A drone's cargo box hangs from two rails and slides out forward. This part sits on its lid. 60 a year.

Datum: lid's top face, carrier's middle; y rearward, mm.
- Lid: flat polypropylene, 2.7 thick, 278 × 336, centred at y -18, reachable from inside.
- Rails: 2 thick, undersides 6 up, inner edges 144 apart, from y -174 to 174. Home is where their front ends stop the box.
- Latch: a 3 mm hook grips an 8 mm sleeve, 6 long, on an M5 cross bolt at y 72, 19 up.
- Carrier's front plate: front face at y -176, lower edge 27 up. Right behind it a flange, inner face at y -172.5, lower edge 29 up.
- The box must stop by itself 180 out, then come off at a thumb's press. Pushing it in needs no press.
- It must find the rails without aiming, and offer a grip in front.
- Load: 120 N down, 50 N forward.

Runners, latch lugs, stop and grip in one piece need no alignment, and printing in PA12 needs no tool at 60 a year.

Each runner hooks over its rail with a lip 4 mm thick, which reaches 10 mm over it. With the box home, 60 N a side is spread over nearly 300 mm, and the 2.6 mm web that carries the lip sees under 3 MPa. The grooves are closed in front, which sets home, and flare about 4 mm at the rear to find the rails.

The stop is a springy tongue, 28 mm wide and 2.5 mm thick. Its barb reaches 32 mm up, so it catches the flange by 3 mm. To pass the front plate it must bend down 5 mm. Over some 97 mm of length that strains the nylon by only 0.2 %. A ramp does it on the way in, and a thumb on the tip on the way out. A rest underneath limits the bend.

Two 5 mm lugs hold the latch bolt. Cross bars tie the runners together, and six screws from inside the box hold everything.

CAD program (CadQuery, mm):

```python
"""Box hanger. Two grooved runners, the latch's keeper and a pull tab, screwed on the box. The tongue's barb stops the box against the flange behind the front plate,
DRAWER_STOP out; a thumb on its tip, which then stands out of the carrier, lets the box come off."""

import cadquery as cq

CARRIER_W = 176
CARRIER_L = 348
CARRIER_T = 2
RAIL_Z = 311
RAIL_W = 16
SHELF_T = 1.5
LATCH_Y = 102
LATCH_Z = 324
KEEPER_R = 30
KEEPER_BOLT = 5
KEEPER_W = 16
LUG_T = 5
BOX_TOP = 305
RUNNER_X, RUNNER_L, RUNNER_SCREWS, RAIL_PLAY, FLARE, FLARE_L, PULL_TAB = 66, 328, (-160, -24, 112), 0.8, 4.5, 26, (30, 20)
TONGUE_X, TONGUE_W, TONGUE_T, TONGUE_Y, TONGUE_TOP, TONGUE_GAP = -35, 28, 2.5, (-22, 108), 26, 3
BARB_H, BARB_UNDERCUT, DRAWER_STOP = 6, 1.5, 180
LOW = (True, True, False)

RUNNER_HOLES = [(s * RUNNER_X, y) for s in (-1, 1) for y in RUNNER_SCREWS]


def runner():
    """The one on +X. Its groove ends at the front as a stop; at the rear its mouth flares and its sides taper, to find the rail."""
    front, rail, floor = -CARRIER_L / 2 - 8, RAIL_Z - BOX_TOP, CARRIER_W / 2 - RAIL_W - RAIL_PLAY
    rear, top, inner, outer = front + RUNNER_L, rail + CARRIER_T + 4, RUNNER_X - 6, RUNNER_X + 16
    throat, low, high = rear - FLARE_L, rail - RAIL_PLAY, rail + CARRIER_T
    bar = (
        cq.Workplane("YZ", origin=(inner, 0, 0))
        .polyline([(front, 0), (rear, 0), (rear, top + FLARE - 1), (throat, top), (front, top)])
        .close()
        .extrude(outer - inner)
    )
    groove = (
        cq.Workplane("YZ", origin=(floor, 0, 0))
        .polyline([(-CARRIER_L / 2, low), (throat, low), (rear, low - FLARE + 0.5), (rear, high + FLARE), (throat, high), (-CARRIER_L / 2, high)])
        .close()
        .extrude(RAIL_W)
    )
    mouth = (
        cq.Workplane("XZ", origin=(0, throat, 0))
        .moveTo(floor, low)
        .rect(RAIL_W, high - low, centered=False)
        .workplane(offset=-FLARE_L)
        .moveTo(floor - FLARE, low - FLARE + 0.5)
        .rect(RAIL_W, high - low + 2 * FLARE - 0.5, centered=False)
        .loft(combine=True)
    )
    side = (
        cq.Workplane("XY")
        .polyline([(outer, throat), (outer, rear), (outer - FLARE, rear)])
        .close()
        .extrude(top + FLARE)
    )
    return bar.cut(groove).cut(mouth).cut(side)


front, edge, keeper = -CARRIER_L / 2 - 8, CARRIER_W / 2 - RAIL_W, LATCH_Y - KEEPER_R
(tip, root), barb, under = TONGUE_Y, DRAWER_STOP - CARRIER_L / 2 + SHELF_T, TONGUE_TOP - TONGUE_T

hanger = runner().mirror("YZ", union=True)
for a, b in zip(RUNNER_SCREWS, RUNNER_SCREWS[1:]):
    hanger = hanger.cut(
        cq.Workplane("XY", origin=(0, (a + b) / 2, 3))
        .box(2 * (edge - 3.4), b - a - 16, TONGUE_TOP, centered=LOW)
        .edges("|Z")
        .fillet(4)
    )

for y, width, thickness in ((front + 7, 14, 3), (keeper, 28, 6), (root + 4, 16, 5)):
    hanger = hanger.union(cq.Workplane("XY", origin=(0, y, 0)).box(2 * edge - 4, width, thickness, centered=LOW))

pull_tab = (
    cq.Workplane("YZ", origin=(0, front, 0))
    .polyline([(0, 0), (4, 0), (4, PULL_TAB[1]), (-3, PULL_TAB[1]), (-3, PULL_TAB[1] - 2), (0, PULL_TAB[1] - 4)])
    .close()
    .extrude(PULL_TAB[0] / 2, both=True)
)
tongue = (
    cq.Workplane("YZ", origin=(TONGUE_X, 0, 0))
    .polyline([
        (tip, under), (root - 3, under), (root, under - 3), (root, 0), (root + 10, 0), (root + 10, TONGUE_TOP), (barb + 3 * BARB_H, TONGUE_TOP),
        (barb + 2, TONGUE_TOP + BARB_H), (barb, TONGUE_TOP + BARB_H), (barb + BARB_UNDERCUT, TONGUE_TOP), (tip, TONGUE_TOP),
    ])
    .close()
    .extrude(TONGUE_W / 2, both=True)
)
# a rest, so that neither a thumb nor a hard pull bows it too far
rest = cq.Workplane("XY", origin=(TONGUE_X, keeper - 8, 0)).box(TONGUE_W, 6, under - TONGUE_GAP, centered=LOW)
hanger = hanger.union(pull_tab).union(tongue).union(rest)

for s in (-1, 1):
    hanger = hanger.union(
        cq.Workplane("XY", origin=(s * (KEEPER_W - LUG_T) / 2, keeper, 0))
        .box(LUG_T, 12, LATCH_Z - BOX_TOP + 6, centered=LOW)
        .edges("|X")
        .fillet(2)
    )

bolt = (
    cq.Workplane("YZ", origin=(0, keeper, LATCH_Z - BOX_TOP))
    .circle((KEEPER_BOLT + 0.3) / 2)
    .extrude(KEEPER_W, both=True)
)
screws = cq.Workplane("XY").pushPoints(RUNNER_HOLES).circle(3.2 / 2).extrude(TONGUE_TOP)

result = hanger.cut(bolt).cut(screws)
```
